As a robot finger bends, this link curls its last segment. Take the middle joint as datum, with z toward the end joint 29.5 mm away and x toward the gripping side. One 2.5 mm pin is fixed to the segment before the middle joint, 4.9 mm from the datum and 40° from that segment's axis toward the back. The other is on the last segment, 6.3 mm from the end joint and 70° from that segment's axis toward the gripping side. With the middle joint straight the last segment should stand 6° back; at 85°, fully folded, it should reach 58°. The link works in a slot 1.8 mm wide, and a 4 mm bush crosses the slot at each joint. A push of 25 N on the fingertip, 20 mm beyond the end joint, must be held. 800 a year, indoors.

The straight position fixes the length: with the tip 6° back the pins stand 29.85 mm apart. The link's lever about the end joint is least with the finger open, about 4.4 mm, so 25 N × 20 mm becomes some 115 N of pull.

A flat strip fits the slot. I laser-cut it from 1.52 mm spring-hard 301 and ream the eyes to 2.53 mm. Each eye has 2 × 0.935 × 1.52 = 2.8 mm² beside its hole, hence 40 MPa.

At 85° the line between the pins passes only 3 mm from the middle joint's centre. A straight strip 2.8 mm wide would cut into the bush. So the strip bows 1.3 mm aside there, which leaves about 0.5 mm. The bow adds bending, for roughly 100 MPa in all. The far end bows the opposite way, so the link is the same after a half turn and can't be fitted wrong end first. It can still be fitted turned over, on its other face: it would then run about 1.7 mm into the bush at 85° and jam the finger. So at assembly the end by the middle joint must bow toward the finger's back.

The part in build123d (millimetres):

```python
"""Tip coupler. Origin in the eye near the middle joint, not on the joint itself; z toward the other eye. The bow near the origin goes to -x, toward the finger's back."""

import math
from build123d import *

LINKS = {"Drag link": 9, "Middle coupler": 25.75, "Tip coupler": 29.85, "Thumb coupler": 33.9}
LINK_T, LINK_EYE, LINK_WAIST, LINK_BOW = 1.52, 2.2, 1.4, (1.3, 4.5)
PIN_D = 2.5
PLAY = 0.03


def outline(corners, plane=Plane.XZ):
    """Tangent lines round circles (x, y, radius), anticlockwise; a negative radius is an inside corner, 0 a sharp one."""
    runs = []
    for (x0, y0, r0), (x1, y1, r1) in zip(corners, corners[1:] + corners[:1]):
        a, b = Vector(x0, y0), Vector(x1, y1)
        out = (b - a).normalized().rotate(Axis.Z, -math.degrees(math.acos((r0 - r1) / (b - a).length)))
        runs.append((a + out * r0, b + out * r1))
    with BuildSketch(plane) as sketch:
        with BuildLine():
            for (a, b), (c, _) in zip(runs, runs[1:] + runs[:1]):
                Line(a, b)
                if (c - b).length > 1e-6:
                    TangentArc(b, c, tangent=b - a)
        make_face()
    return sketch.sketch


def discs(spots, d, plane=Plane.XZ):
    with BuildSketch(plane) as sketch:
        with Locations(*spots):
            Circle(d / 2)
    return sketch.sketch


name = "Tip coupler"

length, (bow, along), w = LINKS[name], LINK_BOW, LINK_WAIST
half = [(-bow, along, w), (0, 0, LINK_EYE), (w - bow + 2.5, along, -2.5)] if length > 3 * along else [(0, 0, LINK_EYE)]
with BuildPart() as part:
    extrude(outline(half + [(-x, length - z, r) for x, z, r in half]), LINK_T / 2, both=True)
    extrude(discs([(0, 0), (0, length)], PIN_D + PLAY), LINK_T, both=True, mode=Mode.SUBTRACT)

result = part.part
```
